- Compound gear in the middle of a micro servo's train. It spins freely on a 1.5 mm shaft that itself turns with the output.
- Datum: its lower face, z 0, on a fixed thrust boss 2.2 mm across.
- Ceiling: the output gear's underside at z 3.65. Leave it a little float.
- Input: a 10-tooth pinion, module 0.2, 20 degrees, shift +0.5, tip 2.56 mm, at 5.7 mm centres, z 0.5 to 2.0. Ratio 4.7:1.
- Joined to that pinion is a wheel 8.88 mm across, z 0 to 0.5, which must not be touched.
- Output: a 44-tooth wheel on the same side, module 0.2, 20 degrees, shift -0.4, tip 9.1 mm, at 5.7 mm centres, z 2.0 to 3.3. Ratio 44:13.
- Torque at stall: 0.05 N m.
- Limits of the maker: no hob under module 0.3, no grinding of small bores.
- Yearly need: 50,000, greased, -15 to +60 °C.

This gear has to reach over one wheel and under another. A 2.2 mm hub, 0.85 mm long, lifts its own 47-tooth wheel 0.35 mm clear of the wheel below. With the wheel 0.7 mm thick, its top is 0.45 mm under the 44-tooth one.

The 13-tooth pinion runs from there to z 3.5, which covers its mate's full width and leaves 0.15 mm of float.

Module 0.2 can't be hobbed here, so hub, wheel and pinion are one metal injection moulding in 42CrMo4. The bore is reamed to 1.53 mm, +0.02, and the gear is then hardened, since no grinding can follow.

The pinion's roots are 2.18 mm across, so the wall round the bore is 0.32 mm. A shift of +0.4 strengthens its teeth, which carry 0.05 N m / 1.3 mm = 38 N at stall.

The part in CadQuery (millimetres):

```python
"""Second gear."""

from math import acos, cos, hypot, pi, radians, sin, sqrt, tan
import cadquery as cq


class Stage:
    def __init__(self, module, angle, pinion, wheel, shift, pinion_tip, wheel_tip, centres, toward):
        self.module, self.angle, self.pinion, self.wheel = module, angle, pinion, wheel
        self.shift, self.pinion_tip, self.wheel_tip = shift, pinion_tip, wheel_tip
        self.centres, self.toward = centres, toward  # the pinion's shift, and its way to the wheel


MOTOR_CENTRES, PIN_CENTRES = 5.1, 5.7
STAGES = [
    Stage(0.15, 20, 10, 58, 0.5, 1.92, 8.88, MOTOR_CENTRES, 90),
    Stage(0.2, 20, 10, 47, 0.5, 2.56, 9.64, PIN_CENTRES, 90),
    Stage(0.2, 20, 13, 44, 0.4, 3.14, 9.1, PIN_CENTRES, 270),
    Stage(0.3, 25, 9, 28, -0.15, 3.26, 9.3, PIN_CENTRES, 90),  # the steel pinion gives up thickness to the nylon teeth
]
BACKLASH, TIP_GAP = 0.015, 0.06  # taken off each tooth; between a tip and its mate's root
SHAFT_D = 1.5
RUN = 0.03
BREAK = 0.1  # chamfer on small edges
HUB_D = 2.2  # the second gear's hub and the thrust bosses
HUB, FACE, LENGTH, BORE = 0.85, 0.7, 3.5, SHAFT_D + RUN  # hub below the wheel, wheel's width, whole length, bore


def polar(r, angle):
    return r * cos(angle), r * sin(angle)


def involute(angle):
    return tan(angle) - angle


def toothed(stage, teeth, shift, tip, mate_tip, first):
    """Involute spur teeth with full round roots; the first one points `first` degrees from +x."""
    alpha, step = radians(stage.angle), 2 * pi / teeth
    base_r, tip_r, root_r = stage.module * teeth / 2 * cos(alpha), tip / 2, stage.centres - mate_tip / 2 - TIP_GAP
    thick = stage.module * (pi / 2 + 2 * shift * tan(alpha)) - BACKLASH

    def half(r):
        return thick / (stage.module * teeth) + involute(alpha) - involute(acos(min(base_r / r, 1)))

    # The root's round runs into the flank at foot_r: on a radial line below the base circle, or else on the involute
    gap = step / 2 - half(base_r)
    foot_r = root_r * cos(gap) / (1 - sin(gap))
    if foot_r > base_r:
        root_round = 0
        for _ in range(20):
            root_round = base_r * (step / 2 - half(root_r + root_round))
        foot_r = hypot(base_r, sqrt((root_r + root_round) ** 2 - base_r**2) - root_round)
    start_r = max(foot_r, base_r)
    flank = [start_r + (tip_r - start_r) * share for share in (0, 0.1, 0.3, 0.65, 1)]
    outline = cq.Workplane("XY").moveTo(*polar(foot_r, radians(first) - half(foot_r)))
    for k in range(teeth):
        mid = radians(first) + k * step
        up = [polar(r, mid - half(r)) for r in flank]
        down = [polar(r, mid + half(r)) for r in reversed(flank)]
        if foot_r < start_r:
            outline = outline.lineTo(*up[0])
        outline = (
            outline.threePointArc(up[1], up[2])
            .threePointArc(up[3], up[4])
            .threePointArc(polar(tip_r, mid), down[0])
            .threePointArc(down[1], down[2])
            .threePointArc(down[3], down[4])
        )
        if foot_r < start_r:
            outline = outline.lineTo(*polar(foot_r, mid + half(foot_r)))
        outline = outline.threePointArc(polar(root_r, mid + step / 2), polar(foot_r, mid + step - half(foot_r)))
    return outline.close()


def pinion_teeth(stage):
    return toothed(stage, stage.pinion, stage.shift, stage.pinion_tip, stage.wheel_tip, stage.toward)


def wheel_teeth(stage):
    """Shifted to span the stage's centres, with a gap toward the pinion."""
    alpha, count = radians(stage.angle), stage.pinion + stage.wheel
    working = acos(stage.module * count / 2 * cos(alpha) / stage.centres)
    shift = (involute(working) - involute(alpha)) * count / (2 * tan(alpha)) - stage.shift
    return toothed(stage, stage.wheel, shift, stage.wheel_tip, stage.pinion_tip, stage.toward + 180 + 180 / stage.wheel)


n = 2

# Wheel and pinion are one steel moulding; such teeth are usually hobbed, but the finest hob is module 0.3
wheel = wheel_teeth(STAGES[n - 1]).extrude(FACE).translate((0, 0, HUB))
pinion = pinion_teeth(STAGES[n]).extrude(LENGTH - HUB - FACE).translate((0, 0, HUB + FACE))
gear = (
    cq.Workplane("XY")
    .circle(HUB_D / 2)
    .extrude(HUB)
    .union(wheel)
    .union(pinion)
    .cut(cq.Workplane("XY").circle(BORE / 2).extrude(LENGTH))
    .faces("<Z")
    .edges(cq.selectors.RadiusNthSelector(0))
    .chamfer(BREAK)
)

result = gear
```
